On this micrometer one turn moves the spindle 0.5 mm, and the user reads 0.01 mm from the part he turns. Design that part. The marks must stand at least 0.7 mm apart, and the reading edge no more than 0.5 mm above the scale sleeve.

All distances are from the reading edge. The sleeve inside is 12.4 mm across, and nothing else that your part covers is larger. The barrel's end, 8.6 mm across, must meet a stop 40 mm in, when the tool is closed half a millimetre below zero. The spindle ends in a 1:5 cone, 7.6 mm across at 41.5 mm and 6.6 mm at 46.5 mm. A stem with a 7.8 mm shoulder and an M4 stud screws into the spindle from behind and clamps your part on that cone; it must be possible to reseat it at any angle.

Outside, stay below 18 mm for the case. Hands are oily. We make 4,000 a year.

Fifty marks give 0.01 mm each. The reading edge is 13.2 mm across, so they stand π x 13.2 / 50 = 0.83 mm apart. The edge is 0.4 mm above the sleeve and keeps a 0.3 mm land over the 12.6 mm bore. A 10 degree bevel, 3.6 mm long, turns the marks toward the eye; every fifth is longer. Without figures the ten longer ones look alike, and the user cannot tell 0.05 from 0.10 mm. So the figures 0, 5, 10 and so on to 45 stand on the 14.5 mm body right behind the longer marks, rising clockwise as seen from the stem. They are 2 mm high and have π x 14.5 / 10 = 4.6 mm each. Cut 0.2 mm deep, they leave 0.75 mm of wall over the bore.

The bore ends 40 mm in, and that step is the stop. Behind it a 1:5 taper grips the spindle's cone at any angle without a key, so the zero can be reset freely. The thimble is 47.5 mm long, 1 mm beyond the cone's end. The stem's shoulder therefore presses on the thimble alone and draws it tight.

The body is 14.5 mm across. Its rear half carries a diamond knurl on a raised band of 15.6 mm, for oily fingers. I turn it from free-cutting steel and engrave the marks and figures in one clamping on an indexer, so that they are evenly spaced. Satin chrome keeps off rust and glare.

The part in FreeCAD (millimetres):

```python
"""Thimble."""

import FreeCAD as App
import Part
from FreeCAD import Vector
from math import hypot, pi, radians, tan

EDGE = 0.3
LINE_DEPTH, LINE_ANGLE = 0.12, 60
THIMBLE_D, THIMBLE_L, NOSE_D, BEVEL_L = 14.5, 47.5, 13.2, 3.6
KNURL_D, KNURL_X, THIMBLE_CHAMFER = 15.6, 24, 0.8
THIMBLE_KNURL = (40, 1.2, 0.18)
KNURL_ROOT = 0.1  # width of a groove's floor
DIVISIONS, TICK_L, FIFTH_TICK_L = 50, 2.5, 3.5
FIGURE_X, FIGURE_DEPTH, DIGIT_PITCH = 4.2, 0.2, 1.5
STROKE_W, STROKE_GRID = 0.2, 0.9  # a digit is one step of the grid wide and two high, which makes 2 mm with the stroke
STROKES = {  # of each digit, from x, y to x, y on the grid
    "0": [(0, -1, 1, -1), (0, 1, 1, 1), (0, -1, 0, 1), (1, -1, 1, 1)],
    "1": [(0.5, -1, 0.5, 1)],
    "2": [(0, 1, 1, 1), (1, 0, 1, 1), (0, 0, 1, 0), (0, -1, 0, 0), (0, -1, 1, -1)],
    "3": [(0, 1, 1, 1), (0, 0, 1, 0), (0, -1, 1, -1), (1, -1, 1, 1)],
    "4": [(0, 0, 0, 1), (0, 0, 1, 0), (1, -1, 1, 1)],
    "5": [(0, 1, 1, 1), (0, 0, 0, 1), (0, 0, 1, 0), (1, -1, 1, 0), (0, -1, 1, -1)],
}
THIMBLE_BORE, THIMBLE_DEPTH = 12.6, 40
RUN_OUT = (1.5, 6.2)
TAPER_D = 7.6
TAPER = 1 / 5
LINE_HALF = LINE_DEPTH * tan(radians(LINE_ANGLE / 2))
BEVEL_SLOPE = (THIMBLE_D - NOSE_D) / 2 / BEVEL_L
ORIGIN, AXIS = Vector(0, 0, 0), Vector(1, 0, 0)


def band(x0, x1, d, front=0, rear=0):
    """One diameter of a profile, with a chamfer at either end."""
    r = d / 2
    return ([(x0, r - front)] if front else []) + [(x0 + abs(front), r), (x1 - abs(rear), r)] + ([(x1, r - rear)] if rear else [])


def polygon(points):
    """The flat face within a closed run of points."""
    return Part.Face(Part.makePolygon(points + points[:1]))


def section(outside, inside):
    """The half section between an outer and an inner profile."""
    return polygon([Vector(x, r, 0) for x, r in inside + outside[::-1]])


THIMBLE = [(0, NOSE_D / 2)] + band(BEVEL_L, KNURL_X, THIMBLE_D) + band(KNURL_X, THIMBLE_L, KNURL_D, EDGE, THIMBLE_CHAMFER)
THIMBLE_TAPER = [(x, (TAPER_D - TAPER * (x - THIMBLE_DEPTH - RUN_OUT[0])) / 2) for x in (THIMBLE_DEPTH, THIMBLE_L)]
TICKS = [(360 * k / DIVISIONS, TICK_L if k % 5 else FIFTH_TICK_L) for k in range(DIVISIONS)]


def diamond(a, b, z, height, angle):
    """A tooth on a diamond of half diagonals a and b, its flanks leaning in by the angle."""
    top = 1 - height * tan(radians(angle)) * hypot(a, b) / (a * b)
    corners = [(a, 0), (0, b), (-a, 0), (0, -b)]
    lower = [Vector(x, y, z) for x, y in corners]
    upper = [Vector(x * top, y * top, z + height) for x, y in corners]
    flanks = [polygon([lower[i - 1], lower[i], upper[i], upper[i - 1]]) for i in range(4)]
    return Part.Solid(Part.Shell([polygon(lower[::-1]), polygon(upper)] + flanks))


def knurled(blank, d, x0, x1, starts, pitch, depth):
    """The blank with a diamond knurl from x0 to x1: staggered rows of teeth on a sunken band, trimmed to its chamfers."""
    root, trim = d / 2 - depth, blank.translated(Vector(0, 0, -0.01))
    a, b = (pitch - KNURL_ROOT) / 2, (2 * pi * root / starts - KNURL_ROOT) / 2
    tooth = diamond(a, b, root - 0.08, depth + 0.05, 30)
    rows = [
        tooth.translated(Vector(x0 + k * pitch / 2, 0, 0)).common(trim).Solids[0]
        for k in range(1, int(2 * (x1 - x0) / pitch))
    ]
    teeth = [
        row.rotated(ORIGIN, AXIS, 360 / starts * (j + k / 2))
        for k, row in enumerate(rows)
        for j in range(starts)
    ]
    corners = [App.Rotation(AXIS, 360 * j / starts).multVec(Vector(0, root, 0)) for j in range(starts)]
    core = polygon([Vector(-x1, p.y, p.z) for p in corners]).extrude(AXIS * (3 * x1))
    return blank.common(core).multiFuse(teeth)


def vee(origin, x, y):
    """The section of an engraved line, on a plane whose origin lies in the surface and whose y points out of it."""
    points = [(0, -LINE_DEPTH), (2 * LINE_HALF, LINE_DEPTH), (-2 * LINE_HALF, LINE_DEPTH)]
    return polygon([origin + x * u + y * v for u, v in points])


def figure(number):
    """The strokes of an engraved number on top of the body, read from the edge toward the stem."""
    return [
        Part.makeBox(
            (x1 - x0) * STROKE_GRID + STROKE_W,
            (y1 - y0) * STROKE_GRID + STROKE_W,
            2 * FIGURE_DEPTH,
            Vector(FIGURE_X + k * DIGIT_PITCH + x0 * STROKE_GRID, y0 * STROKE_GRID - STROKE_W / 2, THIMBLE_D / 2 - FIGURE_DEPTH),
        )
        for k, digit in enumerate(str(number))
        for x0, y0, x1, y1 in STROKES[digit]
    ]


tick = vee(Vector(0, 0, NOSE_D / 2), Vector(0, 1, 0), Vector(0, 0, 1))
ticks = [
    tick.extrude(Vector(1, 0, BEVEL_SLOPE) * length).rotated(ORIGIN, AXIS, angle)
    for angle, length in TICKS
]
figures = [  # they rise clockwise as seen from the stem
    stroke.rotated(ORIGIN, AXIS, -360 * number / DIVISIONS)
    for number in range(0, DIVISIONS, 5)
    for stroke in figure(number)
]
thimble = (
    section(THIMBLE, band(0, THIMBLE_DEPTH, THIMBLE_BORE) + THIMBLE_TAPER)
    .revolve(ORIGIN, AXIS, 360)
    .cut(ticks + figures)
    .removeSplitter()
)

result = knurled(thimble, KNURL_D, KNURL_X, THIMBLE_L, *THIMBLE_KNURL)
Part.show(result)
```
